This piece carries a stage's motor and its screw's bearings. Datum: mid travel on the stage's foot; screw axis at z 15.

- Stage body: pocket 24 wide, floor z 4.5, end face x 52. M2.5 screws from below at x 27, y ±9.25, and through into the end face at y ±15.5, z 9.
- Bearings: a pair, 13 across, 8 long together, from x 24, clamped by a cap with four M2 on a 17 mm circle, at 30, 150, 225 and 315° from +y toward +z.
- Coupling: x 37.5 to 51.5, swings 13 across. Keys reach its screws from above at x 40 and 49, y 4.
- Motor: face at x 57, 38 square, 26 mm pilot 1.5 high, M3 on a 29 mm square.
- A nut block stops against it at x 22.5, with 150 N.
- Above, the table passes at z 23.5 and its screws reach down to z 22.9. Its end comes to x 51.5.
- A cable plate needs two M2 at x 54.5, z 17 and 24, on either side.

Thirty a year.

Motor and screw share an axis, so the bearing seat and the motor's pilot are bored in one holding. Both therefore open toward the motor. The material is 6061, milled from solid.

A 5 mm flange fills the space between body and motor. From it a housing, 23.9 mm wide, reaches into the body's pocket. Its top is at z 22.8, just under the lowest table screw.

The bearing seat is 7.8 mm deep for 8 mm of bearings, so the cap clamps them and not the housing. On the other side a 1.5 mm shoulder takes the thrust away from the motor, 150 N, and the cap's clamping force: four M2 at 0.2 N m give some 500 N each. Together 2150 N on 46 mm² is 47 MPa, and 6061-T6 yields at 240. The shoulder's outer face is the stop at x 22.5.

The coupling turns in a chamber 20 x 15.5 mm whose roof is 7 mm above the axis, 0.5 mm clear of its screw heads. That leaves a roof of only 0.8 mm, which carries nothing, with two 4.2 mm holes for the key. Cable plate threads on both sides let one bracket serve either hand.

CAD program (build123d, mm):

```python
"""Motor bracket."""

import math
from typing import NamedTuple
from build123d import *

UP = (0, 0, 1)
DOWN = (0, 0, -1)
RIGHT = (1, 0, 0)
LEFT = (-1, 0, 0)
ON_FACE = (Align.CENTER, Align.CENTER, Align.MIN)
UNDER_FACE = (Align.CENTER, Align.CENTER, Align.MAX)
STANDING = (Align.CENTER, Align.MIN)
PITCH = {1.6: 0.35, 2: 0.4, 2.5: 0.45, 3: 0.5, 4: 0.7, 5: 0.8, 6: 1, 8: 1.25}
TAP_DRILL = {2: 1.6, 2.5: 2.05, 3: 2.5, 4: 3.3, 8: 6.8}
CLEARANCE = {1.6: 1.8, 2: 2.4, 2.5: 2.9, 3: 3.4, 4: 4.5, 6: 6.6, 8: 9}
COUNTERBORE = {2.5: 5, 3: 6, 4: 8, 8: 15}
EDGE = 0.4  # chamfer on milled edges and on the mouths of seats
TRAVEL = 30
OVERRUN = 1.5
HARD_STOP = TRAVEL / 2 + OVERRUN
TABLE_L = 70
AXIS_H = 15
BODY_X = (-TABLE_L / 2, 52)
CHANNEL_FLOOR = 4.5
POCKET_R = 3.2
BLOCK_X = (-11, 6)
HOUSING_X, HOUSING_W, HOUSING_CHAMFER, HOUSING_PLAY = BLOCK_X[1] + HARD_STOP, 24, 1, 0.1
HOUSING_TOP = 22.8  # any screw that fits the table's blind holes clears the housing in its through holes
FLANGE_T = 5
MOTOR_W = 38
MOTOR_CORNER = 2
MOTOR_PITCH = 29
PILOT_D = 26
PILOT_DEPTH = 2
MOTOR_X = BODY_X[1] + FLANGE_T
BEARING_X, BEARING_D, BEARING_W, SHOULDER_D = 24, 13, 4, 10.5
CAP_X = BEARING_X + 2 * BEARING_W
CAP_PCD = 17
CAP_ANGLES = (30, 150, 225, 315)
CAP_SCREWS = [(CAP_PCD / 2 * math.cos(math.radians(turn)), CAP_PCD / 2 * math.sin(math.radians(turn))) for turn in CAP_ANGLES]
CHAMBER_X = CAP_X - 0.2  # the bearings stand proud of their seat, so that the cap clamps them, with 0.2 N m on each screw
CHAMBER_W, CHAMBER_H, CHAMBER_Z = 20, 15.5, 6.5
COUPLING_X = 37.5
COUPLING_L = 14
COUPLING_HUB = 5
KEY_HOLE_D = 4.2
COUPLING_SCREWS = [(x, 4, 1.8) for x in (COUPLING_HUB / 2, COUPLING_L - COUPLING_HUB / 2)]
END_SCREW_Y, END_SCREW_Z, FOOT_SCREW_X, FOOT_SCREW_PITCH, BRACKET_SINK = 15.5, 9, 27, 18.5, 2.7
PLATE_SCREWS = [(BODY_X[1] + FLANGE_T / 2, z) for z in (17, 24)]


class Holes(NamedTuple):
    """Like holes in one face: their mouths, the way that face looks, and how each is finished."""

    name: str
    mouths: list
    out: tuple
    drill: float
    depth: float
    through: bool = False
    tap: float = 0
    ream: float = 0
    length: float = 0
    bore: float = 0
    sink: float = 0

    def seats(self, lift=0):
        """Where a screw's head or a pin's end lies at each hole, lift above its mouth or counterbore."""
        return [facing(Vector(mouth) + Vector(self.out) * (lift - self.sink), self.out) for mouth in self.mouths]


def facing(at, out):
    return Location(Plane(at, z_dir=out))


def grid(dx, dy, z, centre=(0, 0)):
    """The corners of a rectangle; a side of 0 gives a pair."""
    return sorted({(centre[0] + i * dx / 2, centre[1] + j * dy / 2, z) for i in (-1, 1) for j in (-1, 1)})


def round_axis(x, pitch):
    """A square of four places about a stage's screw."""
    return [(x, y, AXIS_H + z) for y, z, _ in grid(pitch, pitch, 0)]


def tapped(name, mouths, out, size, length, through=False):
    depth = length if through else length + 2 * PITCH[size]
    return Holes(name, mouths, out, TAP_DRILL[size], depth, through, tap=size, length=length)


def cleared(name, mouths, out, size, depth, sink=0):
    return Holes(name, mouths, out, CLEARANCE[size], depth, True, bore=COUNTERBORE[size] if sink else 0, sink=sink)


BRACKET_MOTOR_THREADS = tapped("motor", round_axis(MOTOR_X, MOTOR_PITCH), RIGHT, 3, FLANGE_T, through=True)
BRACKET_END_HOLES = cleared("body screws", grid(0, 2 * END_SCREW_Y, END_SCREW_Z, (MOTOR_X, 0)), RIGHT, 2.5, FLANGE_T, BRACKET_SINK)
BRACKET_CAP_THREADS = tapped("bearing cap", [(HOUSING_X, y, AXIS_H + z) for y, z in CAP_SCREWS], LEFT, 2, CHAMBER_X - HOUSING_X, through=True)
BRACKET_FOOT_THREADS = tapped("body screws", grid(0, FOOT_SCREW_PITCH, CHANNEL_FLOOR, (FOOT_SCREW_X, 0)), DOWN, 2.5, 7)
BRACKET_KEY_HOLES = Holes("coupling screws", [(COUPLING_X + x, y, HOUSING_TOP) for x, y, _ in COUPLING_SCREWS], UP, KEY_HOLE_D, 2, through=True)
BRACKET_SIDE_THREADS = [tapped("cable plate", [(x, s * MOTOR_W / 2, z) for x, z in PLATE_SCREWS], (0, s, 0), 2, 3.7) for s in (1, -1)]


def drill(*groups):
    """Cuts these holes into the part that is being built."""
    for holes in groups:
        with Locations(*[facing(mouth, holes.out) for mouth in holes.mouths]):
            for d, depth in ((holes.drill, holes.depth), (holes.tap or holes.ream, holes.length), (holes.bore, holes.sink)):
                if d:
                    Cylinder(d / 2, depth, align=UNDER_FACE, mode=Mode.SUBTRACT)


def seat(at, out, d, depth):
    """Cuts a bore with a lead-in chamfer into the part that is being built."""
    with Locations(facing(at, out)):
        Cylinder(d / 2, depth, align=UNDER_FACE, mode=Mode.SUBTRACT)
        Cone(d / 2, d / 2 + EDGE, EDGE, align=UNDER_FACE, mode=Mode.SUBTRACT)


def barrel(d, x0, x1, y=0, z=0, mode=Mode.ADD):
    """Adds or cuts a cylinder along x."""
    with Locations(facing((x0, y, z), RIGHT)):
        Cylinder(d / 2, x1 - x0, align=ON_FACE, mode=mode)


with BuildPart() as bracket:
    with BuildSketch(Plane.YZ.offset(BODY_X[1])) as flange:
        with Locations((0, AXIS_H)):
            Rectangle(MOTOR_W, MOTOR_W)
        chamfer(flange.vertices(), MOTOR_CORNER)
    extrude(amount=FLANGE_T)
    with BuildSketch(Plane.YZ.offset(HOUSING_X)) as housing:
        with Locations((0, CHANNEL_FLOOR)):
            Rectangle(HOUSING_W - HOUSING_PLAY, HOUSING_TOP - CHANNEL_FLOOR, align=STANDING)
        chamfer(housing.vertices().group_by(Axis.Y)[-1], HOUSING_CHAMFER)
        chamfer(housing.vertices().group_by(Axis.Y)[0], EDGE)
    extrude(amount=BODY_X[1] - HOUSING_X)
    with BuildSketch(Plane.YZ.offset(CHAMBER_X)), Locations((0, CHAMBER_Z)):  # coupling chamber
        RectangleRounded(CHAMBER_W, CHAMBER_H, POCKET_R, align=STANDING)
    extrude(amount=MOTOR_X - CHAMBER_X, mode=Mode.SUBTRACT)
    seat((MOTOR_X, 0, AXIS_H), RIGHT, PILOT_D, PILOT_DEPTH)
    seat((CHAMBER_X, 0, AXIS_H), RIGHT, BEARING_D, CHAMBER_X - BEARING_X)
    barrel(SHOULDER_D, HOUSING_X, BEARING_X, z=AXIS_H, mode=Mode.SUBTRACT)
    drill(BRACKET_MOTOR_THREADS, BRACKET_END_HOLES, BRACKET_CAP_THREADS, BRACKET_FOOT_THREADS, BRACKET_KEY_HOLES, *BRACKET_SIDE_THREADS)

result = bracket.part
```
